This is the lower layer of buoyancy in a camera boat's hull; it fills a level space 25 mm high and must give at least 1 kg of lift, in fresh or salt water. From the centre line at the third pair of uprights, the uprights, 8 mm square, stand 70 mm to each side at 0, 105 and 210 mm forward; clamping tubes of 8 mm pass 38 mm to each side at 0 and 210 forward; a hoisting line hangs 63.5 forward, and a hook and eye up to 14 mm long fore and aft rise into the layer on it. A thruster's plate stands 220.5 mm forward, a moving carriage passes 87 mm aft, the hull's rim is 98 mm to each side, and one is wanted a year.

Lift is volume, so the part fills most of its space: a slab 302 × 174 mm and 25 thick, laser-cut from closed-cell foam board, which doesn't soak up water. After all cut-outs 1.26 litres remain. Even with a dense board of 0.15 kg a litre, that lifts 1.26 × 0.85 = 1.07 kg.

The front edge stops 2.5 mm short of the thruster's plate, and the rear edge 3 mm short of the carriage. The sides stop 11 mm inside the rim, as the lift is reached without that strip. Notches 9 mm wide, open to the sides, clear the uprights by 0.5 mm; the front pair runs out through the corners, where only slivers of foam would be left.

Holes of 8.5 mm pass the clamping tubes, so the clamping force goes through metal and the foam isn't crushed. A well of 24 × 26 mm surrounds the line and leaves the hook and eye at least 5 mm fore and aft.

The part in FreeCAD (millimetres):

```python
"""Lower float."""

import FreeCAD as App
import Part
from FreeCAD import Vector

SIDES = (1, -1)  # port, starboard; the bow is at -y
BAR = 8
LENGTH = 620
BEAM = 200
END_Y = (LENGTH - BEAM) / 2
RIBS_Y = (-END_Y, -105, 0, 127, END_Y)
POSTS_Y = (*RIBS_Y[:3], 103)
POST_X = 70
FOAM_T = 25
FLOAT_HALF = 87
FLOAT_Y = (-218, 84)
FLOAT_STRAPS_Y = RIBS_Y[::2]
FLOAT_SCREW_X = 38
FLOAT_SPACER_D = 8
LINE_WELL = (-10, 14, -76, -50)


def rounded_block(x0, x1, y0, y1, radius=3):
    block = Part.makeBox(x1 - x0, y1 - y0, FOAM_T, Vector(x0, y0, 0))
    uprights = [e for e in block.Edges if abs(e.CenterOfMass.z - FOAM_T / 2) < 1e-6]
    return block.makeFillet(radius, uprights)


def post_notch(x, y):
    width = 2 * (FLOAT_HALF - POST_X) + BAR + 1
    depth = BAR + 1
    return Part.makeBox(width, depth, FOAM_T, Vector(x - width / 2, y - depth / 2, 0))


foam = rounded_block(-FLOAT_HALF, FLOAT_HALF, *FLOAT_Y, 4)
notches = [post_notch(s * FLOAT_HALF, y) for s in SIDES for y in (POSTS_Y[0] - BAR / 2 - 1, *POSTS_Y[:3])]
SPACER_HOLES = [Part.makeCylinder((FLOAT_SPACER_D + 0.5) / 2, FOAM_T, Vector(s * FLOAT_SCREW_X, y, 0))
                for y in FLOAT_STRAPS_Y[:2] for s in SIDES]

for tool in [*notches, rounded_block(*LINE_WELL), *SPACER_HOLES]:
    foam = foam.cut(tool)

result = foam.removeSplitter()
Part.show(result)
```
